Six M16 cap screws hold a welding turntable's faceplate to its hub. This part fills the recess in the plate's middle, and the screws clamp the plate through it.

Heights are from the recess floor.

- Recess: 260 mm across; the work face lies at 30 mm.
- The floor has a 100 mm bore in its middle and six clearance holes on a 190 mm circle.
- Screw heads are 24 mm across and 16 mm high. They may not stand above this part's surface.
- Work rests on the faceplate and must never rest on this part.
- Peak torque through the joint is 1,400 Nm.
- The welder needs a visible centre to set work by.
- Hot spatter falls on it; 40 a year.

This is a thick washer shared by six screws, and a lid for the bore. It is turned from S235 round stock, then drilled and counterbored.

The thickness is 24 mm, so its top lies 6 mm under the work face and flat work that spans the recess cannot touch it. Smaller work would drop in and rest on the disc, so it must be set on a steel plate clamped across the recess. That plate hides this part's centre, so it needs a centre point of its own, and is centred by the rings cut in the faceplate. The diameter is 259.6 mm. That leaves 0.2 mm all round, so it drops in by hand and little spatter gets past.

Counterbores 26 mm wide and 17 mm deep put the heads 1 mm below the surface and leave 7 mm of steel under them. At 1,400 Nm each screw's share is 1,400/(6 × 0.095) = 2.5 kN sideways, which friction under the clamped joint is meant to carry.

For setting up, a turned centre point 1.2 mm deep and a 56 mm ring, 0.6 mm deep, are cut into the top. Edges have 1 mm chamfers.

The part in FreeCAD (millimetres):

```python
"""Centre disc."""

import math
import FreeCAD as App
import Part
from FreeCAD import Vector

CLEAR = {4: 4.5, 5: 5.5, 6: 6.6, 8: 9, 10: 11, 12: 13.5, 16: 17.5}  # clearance holes


def polar(radius, angle):
    return radius * math.cos(math.radians(angle)), radius * math.sin(math.radians(angle))


MARK_DEPTH = 0.6
RECESS_D = 260
DISC_T = 24
DISC_PLAY = 0.4
DISC_MARK = 56
CENTRE_CIRCLE, CENTRE_SCREW, CENTRE_SCREWS = 190, 16, 6
CENTRE_SINK, CENTRE_SINK_DEPTH = 26, 17
CENTRE_HOLES = [polar(CENTRE_CIRCLE / 2, k * 360 / CENTRE_SCREWS) for k in range(CENTRE_SCREWS)]
EDGE = 1  # chamfers on the rim


def revolved(*points):
    """A piece turned about z from its half section (radius, z)."""
    corners = [Vector(x, 0, z) for x, z in points]
    section = Part.Face(Part.makePolygon(corners + corners[:1]))
    return section.revolve(Vector(0, 0, 0), Vector(0, 0, 1), 360)


r, m = (RECESS_D - DISC_PLAY) / 2, DISC_MARK / 2
mark = [(m + MARK_DEPTH, DISC_T), (m, DISC_T - MARK_DEPTH), (m - MARK_DEPTH, DISC_T)]
disc = revolved((0, 0), (r - EDGE, 0), (r, EDGE), (r, DISC_T - EDGE), (r - EDGE, DISC_T), *mark, (2 * MARK_DEPTH, DISC_T), (0, DISC_T - 2 * MARK_DEPTH))
for x, y in CENTRE_HOLES:
    disc = disc.cut(Part.makeCylinder(CLEAR[CENTRE_SCREW] / 2, DISC_T + 2, Vector(x, y, -1)))
    disc = disc.cut(Part.makeCylinder(CENTRE_SINK / 2, CENTRE_SINK_DEPTH + 1, Vector(x, y, DISC_T - CENTRE_SINK_DEPTH)))

result = disc
Part.show(result)
```
